At each end of a container carrier an equipment box sits behind the last wheels, and this wall keeps their spray out and hangs the near edge of the box's floor from the frame. Heights are from the ground: the floor plate lies at 340 to 350 mm on beams that reach down to 260 mm, two girders pass overhead with their undersides at 1,075 mm and outer edges 420 mm from the centreline, and outboard of them stand ribs, flush with the wall's face, whose lower edges rise from 1,125 mm at the girders to 1,285 mm, which they reach 900 mm from the centreline. The box's side covers are 2,800 mm apart over their outsides, the wall carries about 450 kg at rest, and 120 are built a year.

One flat plate can do both jobs, since the load hangs in its own plane. I cut it from 5 mm S355 and weld it to the ribs, the girders' undersides and the floor.

It is 2,800 mm wide, flush with the side covers, and starts at 260 mm, so it also shuts off the floor beam's side.

Outboard it rises to 1,315 mm. That laps the ribs by at least 30 mm, enough for a fillet weld without an exact butt joint. In the middle it stops at 1,075 mm under the girders. This recess is 844 mm wide and leaves 2 mm beside each flange for fit-up, with a 2 mm radius in its corners, since a larger one would foul the flange's corner. Under each rib that gap is open over a height of 50 mm. At 10 mm wide, which would be easier to fit, it would let spray through and need a patch; at 2 mm a weld bead closes it. The bead runs down the wall's edge on the wheels' side, against the rib and then the flange's edge, before painting.

There are no bends or holes, so the laser finishes the piece. It is painted with the weldment.

CAD program (OpenSCAD, mm):

```openscad
// Bulkhead.

$fn = 96;

BODY_HALF = 1400;
DECK_T = 5;
SKIRT_Z = 1285;
BELLY_Z = 260;
GIRDER_X = 300;
FLANGE_W = 240;
GIRDER_Z = 1075;
FLANGE_X = GIRDER_X + FLANGE_W / 2;
FLANGE_GAP = 2;  // beside each girder flange, closed by a weld bead; also the corner radius, which clears the flange

// A whole outline from its half on +x.
function both_sides(half) = [
    each half,
    for (i = [len(half) - 1 : -1 : 0]) [-half[i][0], half[i][1]]
];

module bulkhead() {
    rotate([90, 0, 0])
        linear_extrude(DECK_T)
            offset(r = -FLANGE_GAP) offset(delta = FLANGE_GAP)
                polygon(both_sides([
                    [BODY_HALF, BELLY_Z],
                    [BODY_HALF, SKIRT_Z + 30],
                    [FLANGE_X + FLANGE_GAP, SKIRT_Z + 30],
                    [FLANGE_X + FLANGE_GAP, GIRDER_Z]
                ]));
}

bulkhead();
```
